- Turns a robot's head on its neck and lets the head's cables through.
- Heights in mm on the turning axis, from the underside of the fixed neck plate.
- Two 6806 bearings, bore 30: 7 to 14 and 58 to 65. The spindle goes in from above, after they are in their housing.
- Housing cap: bore 39.5; its screw heads end at 69.
- Drive gear: bore 30.04, from −24.5 to 7, locked by a 6 mm cross pin at −10.5 through one side.
- Head yoke: 3 mm sheet seated at 87, with a 24 hole and four M4 × 10 screws on a 42 circle.
- Cable bundle: 9 across, twists 64° each way.
- Load: 3 kg, 6 N m at the end stops.
- 120 a year.

The cables set the size more than the load does. A 22 mm bore leaves a 9 mm bundle filling only a sixth of the area, so it can twist freely. The wall is still 4 mm. At 6 N m the pin presses on it with 6/0.013 = 460 N over 4 × 6 mm, or 19 MPa.

I turn it from 6061-T6 bar. The bearing seats are 30.01 mm, a light press. Between them the shaft is relieved to 29.7 mm, so it is pressed only over the seats on its way in. Below the bearings it is 29.97 mm, and the gear slides on.

A 33.5 mm shoulder stops on the upper inner ring and passes through the cap. The 52 mm flange begins at 80, clear of the cap's screws. It is 7 mm thick, exactly what an M4 × 10 screw has left below the 3 mm yoke.

The model, in build123d:

```python
"""Spindle."""

import math
from build123d import *

CUT = Mode.SUBTRACT
ACROSS = Plane.YZ.location


def sin(a):
    return math.sin(math.radians(a))


def cos(a):
    return math.cos(math.radians(a))


RING_GRIP = 0.01  # the spindle is m5 in its bearings
RELIEF, RELIEF_RAMP, RELIEFS = 0.3, 1.5, {17: (15, 33), 15: (12, 41), 30: (15, 57)}  # by diameter: from and to where a shaft is thinner, between its two seats
SPINDLE = [(29.97, -25, 7), (30 + RING_GRIP, 7, 65), (33.5, 65, 80), (52, 80, 87)], [(22, -25, 87)]
YOKE_CIRCLE = 42
GEAR_Z = -24.5
GEAR_PIN_Z = 14
STOP_PIN = 6


def rods(d, span, points=((0, 0),), mode=Mode.ADD, at=Location()):
    """Cylinders along the z of a frame."""
    add([at * Solid.make_cylinder(d / 2, abs(span[1] - span[0]), Plane((x, y, min(span)))) for x, y in points], mode=mode)


def holes(d, span, points=((0, 0),), at=Location()):
    rods(d, span, points, CUT, at)


def circle(d, count, first=0):
    return [(d / 2 * cos(first + 360 * k / count), d / 2 * sin(first + 360 * k / count)) for k in range(count)]


def contour(steps, bore=False, lead=0.5):
    """The (diameter, z) corners of turned steps, with a lead-in chamfer on every edge that stands out."""
    way, out = -1 if bore else 1, []
    for k, (d, z0, z1) in enumerate(steps):
        rises = [way * (d - steps[j][0]) if 0 <= j < len(steps) else d for j in (k - 1, k + 1)]
        out += [(d - way * 2 * lead, z0)] * (rises[0] > 3 * lead) + [(d, z0 + lead * (rises[0] > 0))]
        out += [(d, z1 - lead * (rises[1] > 0))] + [(d - way * 2 * lead, z1)] * (rises[1] > 3 * lead)
    return out


def spun(corners, mode=Mode.ADD):
    """Revolves (diameter, z) corners about z."""
    revolve(Face(Wire.make_polygon([(d / 2, 0, z) for d, z in corners])), Axis.Z, mode=mode)


def turned(outside, bore):
    spun(contour(outside) + (contour(bore, True)[::-1] if bore else [(0, outside[-1][2]), (0, outside[0][1])]))


def relief_contour(d):
    start, end = RELIEFS[d]
    return [(d + RELIEF, start - RELIEF_RAMP), (d - RELIEF, start + RELIEF_RAMP), (d - RELIEF, end - RELIEF_RAMP), (d + RELIEF, end + RELIEF_RAMP)]


with BuildPart() as spindle:
    turned(*SPINDLE)
    spun(relief_contour(30), CUT)
    holes(STOP_PIN, (0, 30), [(0, GEAR_Z + GEAR_PIN_Z)], ACROSS)
    holes(4, (80, 87), circle(YOKE_CIRCLE, 4, 45))

result = spindle.part
```
